Two lift cylinders stand side by side on the turntable of a log arm, and one pin carries both their feet. Datum: the middle of the pin, y along it.

- Cylinder eyes: centred at y = ±70, each with a greased bronze bush 46 mm long for a 40 mm pin. The eyes swing a little with every lift.
- Supports, all with 40 mm bores in line: y = 24 to 44 and y = 96 to 135, on both sides.
- Worst load: 31.4 kN from each cylinder, square to the pin.
- A lock plate, 10 mm thick with a 30.5 mm hole, lies on the outer face at y = 135 and becomes one with the pin, to stop it turning and sliding.
- Grease must reach both bushes from outside, through M10 × 1 nipples.
- It must come out to one side for service. Outdoors; 40 a year.

The pin sees slow swinging under load in a dirty place, so its surface has to be hard and its core tough. I use 42CrMo4, turned, drilled, induction-hardened and ground to 39.92 mm, which gives 0.08 mm of play.

Each eye sits between two near supports, so bending is small. With the supports' middles 81.5 mm apart and the load spread over 46, the moment is 31,400 × (36 × 45.5 / 81.5 − 46/8) = 450 N·m, or about 72 MPa. The bush carries 31,400 / (40 × 46) = 17 MPa.

The body is 274 mm long and stands 4 mm out of the far support. At the other end a 30 mm spigot passes through the lock plate and 8 mm beyond it, for a fillet weld all round. 42CrMo4 cracks if it is welded cold, so the spigot is left unhardened, preheated to about 250 °C and cooled slowly after welding. Only that end is heated, so that the surface under the bushes stays hard.

A 9 mm grease way comes in from each end, threaded for its nipple. A 4 mm cross hole leads from each to y = ±70, the middle of a bush. Two separate ways mean that one worn bush can't starve the other.

CAD program (build123d, mm):

```python
"""Lift foot pin. z runs along the pin, and z = 0 is its shoulder against the lock plate, at the brief's y = 135: z = y - 135."""

from collections import namedtuple
from functools import cache
from build123d import *

PIN_PLAY = 0.08
PLATE = 20
FOOT_LUG_Y = 110
FOOT_LUG_T = 25
WRIST_Y = 75
Flag = namedtuple("Flag", "spigot t reach bolt stand")
FLAG = Flag(30, 10, 48, 10, 8)
Pin = namedtuple("Pin", "name d half flag greased proud", defaults=(4,))
LIFT_FOOT_PIN = Pin("Lift foot pin", 40, FOOT_LUG_Y + FOOT_LUG_T, FLAG, (75, -69))
WRIST_PIN = Pin("Wrist pin", 40, WRIST_Y + PLATE, FLAG, (55, 90, -52), 7)
CIRCLIP, CIRCLIP_GROOVE, CIRCLIP_PLAY = (37.5, 48, 1.75), 1.85, 0.6  # DIN 471 for 40
GREASE_WAY, NIPPLE_THREAD, CROSS_HOLE = 9, (10, 1, 8), 4  # DIN 71412 M10 x 1
Round = namedtuple("Round", "outside inside grooves grooves_in coves", defaults=((), (), (), ()))


def stepped(z, *steps, edge=0.5, bore=False):
    """The (d, z) of a shaft or bore made of steps (d, length), with every sharp corner chamfered."""
    points, sign = [], -1 if bore else 1
    for k, (d, length) in enumerate(steps):
        sharp = [d and (not 0 <= n < len(steps) or sign * (d - steps[n][0]) >= 4 * edge) for n in (k - 1, k + 1)]
        points += [(d - 2 * edge * sign, z), (d, z + edge)] if sharp[0] else [(d, z)]
        z += length
        points += [(d, z - edge), (d - 2 * edge * sign, z)] if sharp[1] else [(d, z)]
    return points


def turned(shape):
    z0, z1, big = shape.outside[0][1], shape.outside[-1][1], max(d for d, _ in shape.outside)
    with BuildPart() as part:
        with BuildSketch(Plane.XZ):
            Polygon(*[(d / 2, z) for d, z in shape.outside], (0, z1), (0, z0), align=None)
            if shape.inside:
                hollow = [(d / 2, z) for d, z in shape.inside if d]
                Polygon(*hollow, (0, hollow[-1][1]), (0, hollow[0][1]), align=None, mode=Mode.SUBTRACT)
            for d, z, width in shape.grooves:
                with Locations((d / 2, z)):
                    Rectangle(big, width, align=Align.MIN, mode=Mode.SUBTRACT)
            for d, z, width in shape.grooves_in:
                with Locations((0, z)):
                    Rectangle(d / 2, width, align=Align.MIN, mode=Mode.SUBTRACT)
            for d, z, radius in shape.coves:
                with Locations((d / 2, z)):
                    SlotOverall(big, 2 * radius, align=(Align.MIN, Align.CENTER), mode=Mode.SUBTRACT)
        revolve(axis=Axis.Z)
    return part.part


UP = (Align.CENTER, Align.CENTER, Align.MIN)


def pin_shape(pin):
    length = 2 * pin.half + pin.proud
    return Round(stepped(-length, (pin.d - PIN_PLAY, length), (pin.flag.spigot, pin.flag.t + pin.flag.stand), edge=1),
                 grooves=[(CIRCLIP[0], -2 * pin.half - CIRCLIP_PLAY - CIRCLIP_GROOVE, CIRCLIP_GROOVE)] * (pin is WRIST_PIN))


def grease_ways(pin):
    """For each greased end: its z, the way out of it and the depth of its way."""
    ends = ((pin.flag.t + pin.flag.stand, 1, pin.flag.stand), (-2 * pin.half - pin.proud, -1, 0))
    return [(z, out, stand + max(out * g for g in pin.greased) + 4) for z, out, stand in ends if any(out * g > 0 for g in pin.greased)]


def cross_holes(pin):
    return [(pin.flag.t if g > 0 else -2 * pin.half - pin.proud) - g for g in pin.greased]


def pin_piece(pin):
    with BuildPart() as part:
        add(turned(pin_shape(pin)))
        for z, out, depth in grease_ways(pin):
            with Locations(Pos(0, 0, z) * Rot(90 - 90 * out, 0, 0)):
                CounterBoreHole(GREASE_WAY / 2, NIPPLE_THREAD[0] / 2, NIPPLE_THREAD[2], depth)
        with Locations(*[Pos(0, 0, z) * Rot(0, 90, 0) for z in cross_holes(pin)]):
            Cylinder(CROSS_HOLE / 2, pin.d, align=UP, mode=Mode.SUBTRACT)
    return part.part


@cache
def make_lift_foot_pin():
    return pin_piece(LIFT_FOOT_PIN)


result = make_lift_foot_pin()
```
